Design the outgoing terminal of one pole of a 400 A moulded case breaker: it takes an M10 bolted bar or cable lug and passes the current to a brass heater inside. From the bolt's axis and the moulded seat behind the terminal, the heater's 20 mm wide leg lies on a terminal-facing surface 24 mm inward, from 8.8 to 18.7 mm ahead of the seat, and rivet heads limit the room to 31 mm inward. The seat has two 4.5 mm holes, 17 mm apart and 17.5 mm inward, reached from behind through 3.5 mm of moulding. The part enters from inside, tilted, through a slot 32.5 mm wide and 8.7 mm high. A cable may pull outward with 578 N, none of which may reach the heater; lugs are up to 32 mm wide, and yearly need is 180,000.

Copper strip 4.76 mm thick, pierced, bent once and blanked in a progressive die, gives both the terminal pad and the upright for the heater. The pad is 31.75 mm wide, so it nearly fills the width of a lug and still passes the 32.5 mm slot. Its hole is 10.5 mm for the M10 bolt. Further in, the strip narrows to 28 mm, which leaves 133 mm² and 400/133 = 3.0 A/mm² away from the holes.

The cable's pull has to stop before the heater, so two M4 threads are tapped in the pad between the bolt and the bend. Each screw takes half: 578 / (2 × 8.78 mm²) = 33 MPa in shear, and 578 / (2 × 4 × 3.5) = 21 MPa on the moulding. The bend has a 4 mm inside radius and starts only 0.5 mm beyond the threaded holes. Bending would pull holes so near to it out of round, so these two are drilled 3.3 mm and tapped from behind after the bend is made. Above the bend, 9.9 mm of flat upright is left for brazing the heater. The whole part is silver plated, including the bolted face.

The model, in FreeCAD:

```python
"""Load conductor. The pad is screwed to the base ahead of the heater, which so takes no cable forces.

y runs inward from 12.5 mm outside the bolt's axis, and z forward from 14 mm behind the moulded seat.
"""

import math

import FreeCAD as App
import Part
from FreeCAD import Vector

SIDES = (-1, 1)
TERMINAL = 12.5
BAR_T, BAR_R, PAD, PAD_W, PAD_END, STUD_HOLE = 4.76, 4, 14, 31.75, 2, 10.5  # pads for M10 lugs
UPRIGHT = 36.5
HEATER_R = 2.5
HEATER_FACE = 51.4
HEATER_TOP = 38.2
LOAD_SCREWS = [(s * 8.5, 30) for s in SIDES]
THICK = 3.04


def outline(corners, holes=()):
    """A polygon, in which a third number rounds that corner, with holes (x, y, diameter)."""
    points = [Vector(c[0], c[1], 0) for c in corners]
    bends = []  # the start, middle and end of each corner
    for i, corner in enumerate(corners):
        p = points[i]
        if len(corner) == 2:
            bends.append((p, p, p))
            continue
        radius = corner[2]
        back = (points[i - 1] - p).normalize()
        ahead = (points[(i + 1) % len(points)] - p).normalize()
        half = back.getAngle(ahead) / 2
        start = p + back * (radius / math.tan(half))
        middle = p + (back + ahead).normalize() * (radius / math.sin(half) - radius)
        end = p + ahead * (radius / math.tan(half))
        bends.append((start, middle, end))
    edges = []
    for i, (start, middle, end) in enumerate(bends):
        edges.append(Part.LineSegment(bends[i - 1][2], start).toShape())
        if len(corners[i]) == 3:
            edges.append(Part.Arc(start, middle, end).toShape())
    wires = [Part.Wire(edges)]
    for x, y, diameter in holes:
        wires.append(Part.Wire(Part.makeCircle(diameter / 2, Vector(x, y, 0))))
    return Part.makeFace(wires, "Part::FaceMakerBullseye")


def mirrored(half):
    return half + [(-c[0], *c[1:]) for c in reversed(half) if c[0]]


def load_plan(end):
    return mirrored([(PAD_W / 2, PAD_END, 3), (PAD_W / 2, 21, 3), (14, 24, 3), (14, end)])


UPRIGHT_SPAN = (PAD + BAR_T + BAR_R, HEATER_TOP - THICK - HEATER_R)  # where the heater laps it

side = [(0, PAD), (UPRIGHT + BAR_T, PAD, BAR_R + BAR_T), (UPRIGHT + BAR_T, UPRIGHT_SPAN[1]), (UPRIGHT, UPRIGHT_SPAN[1]),
        (UPRIGHT, PAD + BAR_T, BAR_R), (0, PAD + BAR_T)]

holes = [(0, TERMINAL, STUD_HOLE), *((*place, 4) for place in LOAD_SCREWS)]
terminal = outline(load_plan(HEATER_FACE), holes).extrude(Vector(0, 0, HEATER_TOP))

# The side view stands in the YZ plane
profile = outline(side)
profile.Placement = App.Placement(Vector(-PAD_W / 2, 0, 0), App.Rotation(Vector(1, 1, 1), 120))
terminal = terminal.common(profile.extrude(Vector(PAD_W, 0, 0)))

result = terminal
Part.show(result)
```
